Please design the tray that hangs in the worktop and carries a gas hob's inside. We need 40,000 a year, cheaply; nobody sees it.

Cut-out 560 × 480 mm. Datum: tray centre, x right, y rear, heights from the underside. The worktop surface is at 40.2 mm and the glass at 42 mm, on 1 mm of squeezed tape.

- Burner cups at (±145, −67) and (±145, 137): feet at 9.8 mm, 3.5 mm screws from below at x ±12.
- Glass brackets and worktop clamps: M4 at (±256.5, ±85) and (±256.5, ±135).
- Gas pipe brackets: 3.5 mm screws at (−35, −195), (214, −165).
- Inlet: 24 mm hexagon at (240, 187), M5 at y ±28; 30 N·m.
- Spark generator: 3.5 mm screws at (±40, 200).
- Terminal block: the same at (85, 191), (85, 219).
- Earth M4 (115, 220); cord gland M12 (140, 210).

The tray must hang from its edge, hold many fixings in place and cost little. At 40,000 a year a draw die pays, and one pressing has no seams. Galvanised steel DX53D, 0.8 mm thick, needs no later coating; stainless would add cost out of sight. The cheaper DX51D is meant for bending and profiling, and could tear at the corners of a draw 41 mm deep.

The body is 555 × 475 mm, 2.5 mm clear a side. An 8 mm rim turns out over the worktop. Its 2 mm bend ends 0.5 mm inside the cut-out, so the flat part bears. Corners of 27 mm and a 10 mm floor bend help the metal flow.

Four round seats rise 9 mm to meet the cups' feet. Their sides slope at about 20°, so they form without tearing, and the cup screws' heads stay above the underside.

Holes are pierced after drawing, so their positions hold. Each has clearance: 4 mm for the 3.5 mm screws, 5 mm for the brackets' M4 and 29 mm for the hexagon, which measures 27.7 mm over its corners. The front wall has a row of 14 slots.

CAD program (CadQuery, mm):

```python
"""Tray."""

import math

import cadquery as cq

TRAY_W, TRAY_D, TRAY_H, TRAY_CORNER, TRAY_BEND = 555, 475, 41, 27, 10
TRAY_T, RIM, RIM_BEND = 0.8, 8, 2  # the rim's bend ends inside the cut-out, so its flat lies on the worktop
SEAT_R, SEAT_RAMP, SEAT_H, SEAT_BEND = 22, 24, 9, 10  # raised seats for the cups
VENT_L, VENT_W, VENT_Z, VENT_PITCH = 14, 6, 13, 28.3
VENTS = [-204] + [k * VENT_PITCH for k in range(-4, 9)]
PILOT, CLEAR, CLINCH_D = 2.7, 4, 5.4  # holes for the 3.5 tapping screws and the M4 clinch nuts
COLUMN, MIDDLE, ROW = 145, 35, 102
BURNERS = [("Wok", -COLUMN, MIDDLE - ROW), ("Medium", -COLUMN, MIDDLE + ROW),
           ("Medium", COLUMN, MIDDLE + ROW), ("Small", COLUMN, MIDDLE - ROW)]  # in the order of the knobs
CUP_FOOT = 12
KNOB_Y = -202.5
RAIL_OFF = 18.5
RAIL_D = 16
RAIL_Y, RAIL_START, INLET = KNOB_Y - RAIL_OFF, -50, (240, 187)
PLATE_SCREW = 28
BRACKET_Y = 110
NUT_IN = 11
NUT_OFF = 25
ANGLES = {"Glass bracket": (80, 18.5, TRAY_H - TRAY_T, 18, [(NUT_IN, -NUT_OFF), (NUT_IN, NUT_OFF)], CLINCH_D),
          "Rail bracket": (20, 26, 22, 0, [(18, 0)], PILOT)}  # width, foot, leg, lip, holes and their size
RAIL_BRACKETS = [cq.Location((RAIL_START + 15, RAIL_Y + RAIL_D / 2, TRAY_T), (0, 0, 90)),
                 cq.Location((INLET[0] - RAIL_D / 2, -165, TRAY_T), (0, 0, 180))]
CLAMPS, BRACKET_SCREWS = [[(x * (TRAY_W / 2 - TRAY_BEND - NUT_IN), y * (BRACKET_Y + s * NUT_OFF)) for x in (-1, 1) for y in (-1, 1)] for s in (-1, 1)]
GENERATOR, GENERATOR_SCREW, TERMINAL, TERMINAL_SCREW, EARTH, GLAND = (0, 200), 40, (85, 205), 14, (115, 220), (140, 210)


def seat_skin(edge, offset):
    """One side of the seat's section, at an offset from the middle line of the sheet."""
    slope = math.atan2(SEAT_H, SEAT_RAMP)
    c, s = math.cos(slope), math.sin(slope)
    run = SEAT_BEND * math.tan(slope / 2)  # from a corner to the end of its bend
    foot = SEAT_R + SEAT_RAMP
    return [(0, SEAT_H + offset),
            (SEAT_R - run, SEAT_H + offset),
            (SEAT_R + run * c + offset * s, SEAT_H - run * s + offset * c),
            (foot - run * c + offset * s, run * s + offset * c),
            (foot + run, offset),
            (edge, offset)]


def seat_pressing(edge):
    top, bottom = seat_skin(edge, TRAY_T / 2), seat_skin(edge, -TRAY_T / 2)
    return (
        cq.Workplane("XZ")
        .moveTo(*top[0])
        .lineTo(*top[1])
        .tangentArcPoint(top[2], relative=False)
        .lineTo(*top[3])
        .tangentArcPoint(top[4], relative=False)
        .lineTo(*top[5])
        .lineTo(*bottom[5])
        .lineTo(*bottom[4])
        .tangentArcPoint(bottom[3], relative=False)
        .lineTo(*bottom[2])
        .tangentArcPoint(bottom[1], relative=False)
        .lineTo(*bottom[0])
        .close()
        .revolve(360, (0, 0, 0), (0, 1, 0))
    )


def tray_form(inset):
    rim_z = TRAY_H - TRAY_T + inset
    rim = cq.Workplane("XY", origin=(0, 0, rim_z)).box(TRAY_W + 80, TRAY_D + 80, 5, centered=(True, True, False))
    return (
        cq.Workplane("XY", origin=(0, 0, inset))
        .rect(TRAY_W - 2 * inset, TRAY_D - 2 * inset)
        .extrude(TRAY_H)
        .edges("|Z")
        .fillet(TRAY_CORNER - inset)
        .faces("<Z")
        .edges()
        .fillet(TRAY_BEND - inset)
        .union(rim)
        .edges(cq.selectors.BoxSelector((-TRAY_W / 2 - 1, -TRAY_D / 2 - 1, rim_z - 0.1),
                                        (TRAY_W / 2 + 1, TRAY_D / 2 + 1, rim_z + 0.1)))
        .fillet(RIM_BEND + inset)
    )


def tray_pressing():
    edge = SEAT_R + SEAT_RAMP + 6
    seat = seat_pressing(edge)
    openings = (
        cq.Workplane("XY", origin=(0, 0, TRAY_T / 2))
        .pushPoints([(x, y) for _, x, y in BURNERS])
        .circle(edge)
        .extrude(2.5, both=True)
    )
    tray = tray_form(0).cut(tray_form(TRAY_T)).cut(openings)
    for _, x, y in BURNERS:
        tray = tray.union(seat.translate((x, y, TRAY_T / 2)))
    return tray


RAIL_SCREWS = [(place * cq.Location((*ANGLES["Rail bracket"][4][0], 0))).toTuple()[0][:2] for place in RAIL_BRACKETS]
FLOOR_HOLES = [*[(x + s * CUP_FOOT, y, CLEAR) for _, x, y in BURNERS for s in (-1, 1)],
               *[(*at, CLEAR) for at in RAIL_SCREWS], *[(*at, 5) for at in CLAMPS + BRACKET_SCREWS],
               *[hole for s in (-1, 1) for hole in ((GENERATOR[0] + s * GENERATOR_SCREW, GENERATOR[1], CLEAR),
                                                    (TERMINAL[0], TERMINAL[1] + s * TERMINAL_SCREW, CLEAR), (INLET[0], INLET[1] + s * PLATE_SCREW, 5.5))],
               (*EARTH, 4.3), (*GLAND, 12.3), (*INLET, 29)]

outline = (
    cq.Workplane("XY")
    .box(TRAY_W + 2 * RIM, TRAY_D + 2 * RIM, 2 * (TRAY_H + 1))
    .edges("|Z")
    .fillet(TRAY_CORNER + RIM)
)

floor_holes = cq.Workplane("XY")
for x, y, d in FLOOR_HOLES:
    floor_holes = floor_holes.moveTo(x, y).circle(d / 2)
floor_holes = floor_holes.extrude(SEAT_H + 2)

vents = (
    cq.Workplane("XZ", origin=(0, -TRAY_D / 2, 0))
    .pushPoints([(x, VENT_Z) for x in VENTS])
    .slot2D(VENT_L, VENT_W)
    .extrude(3, both=True)
)

result = tray_pressing().intersect(outline).cut(floor_holes).cut(vents)
```
